A control board and a radio ride in the hull of a rough-terrain carrier on four rubber mounts, and need a common base that also holds a lid over them; 200 a year. From the middle of its underside, with y forward, the mounts have M6 threads at x ±148, y ±40. The board, 180 x 80 mm, stands on M3 spacers at (−110,30), (−50,30), (10,30), (−134,−21) and (34,−21), and its plugs reach forward to y 67. The radio, 80 x 96 x 26 mm and giving off 12 W, is held from below by M4 screws at (90,±35) and has connectors at its front and back. The lid is screwed down with M4 at (±175,±35), and must clear everything by lying 48 mm up.

Plugs and connectors leave to the front and the back, so those two sides stay open. That makes the tray a simple channel: a floor 324 x 110 mm, two walls 48 mm high and a 24 mm flange on each for the lid. Four folds in one 2 mm sheet do it, with no corners to weld.

I take 5052 aluminium because it folds without cracking and spreads the radio's 12 W over the floor. It also keeps the mass on the rubber mounts low.

The walls stand just outside the mounts, so the screw heads at x ±148 can still be reached from above. The M3 spacers and the lid's M4 nuts are pressed into the sheet, in holes of 4.2 and 5.4 mm. The lid's screws then have thread without anyone holding a nut below the flange. The radio's holes are 4.5 mm and the mounts' 6.6. All of them are laser-cut before folding.

The part in build123d (millimetres):

```python
"""Electronics tray."""

from build123d import *

SIDES = (1, -1)
CLEAR = {3: 3.4, 4: 4.5, 5: 5.5, 6: 6.6, 8: 9, 10: 11, 12: 13.5}  # ISO 273, medium
BOX_W = 324
BOX_L = 110
BOX_H = 48
BOX_T = 2
BOX_FLANGE = 24
BUFFERS = [(sx * 148, sy * 40) for sx in SIDES for sy in SIDES]
LID_SCREWS = [(sx * 175, sy * 35) for sx in SIDES for sy in SIDES]
BOARD_AT = (-50, 13)
BOARD_HOLES = [(-60, 17), (0, 17), (60, 17), (-84, -34), (84, -34)]
RADIO_AT = (90, 0)
RADIO_SCREWS = [(0, -35), (0, 35)]


def folded(points, thickness, plane=Plane.XZ, radius=None):
    """The section of a folded sheet along its middle line; the inside radius is one thickness unless it is given."""
    with BuildSketch(plane) as section:
        with BuildLine():
            FilletPolyline(*points, radius=(radius or thickness) + thickness / 2)
        trace(line_width=thickness)
    return section.sketch


STANDOFF_D, CLINCH_HOLE = 4.2, 5.4  # self-clinching M3 standoff and M4 nut
STANDOFFS = [(BOARD_AT[0] + x, BOARD_AT[1] + y) for x, y in BOARD_HOLES]
RADIO_HOLES = [(RADIO_AT[0] + x, RADIO_AT[1] + y) for x, y in RADIO_SCREWS]

wall = (BOX_W - BOX_T) / 2
half = [(wall, BOX_T / 2), (wall, BOX_H - BOX_T / 2), (BOX_W / 2 + BOX_FLANGE, BOX_H - BOX_T / 2)]
with BuildPart() as tray:
    extrude(folded([(-x, z) for x, z in half[::-1]] + half, BOX_T), BOX_L / 2, both=True)
    for holes, d in ((BUFFERS, CLEAR[6]), (STANDOFFS, STANDOFF_D), (RADIO_HOLES, CLEAR[4]), (LID_SCREWS, CLINCH_HOLE)):
        with Locations(*holes):
            Hole(d / 2)

result = tray.part
```
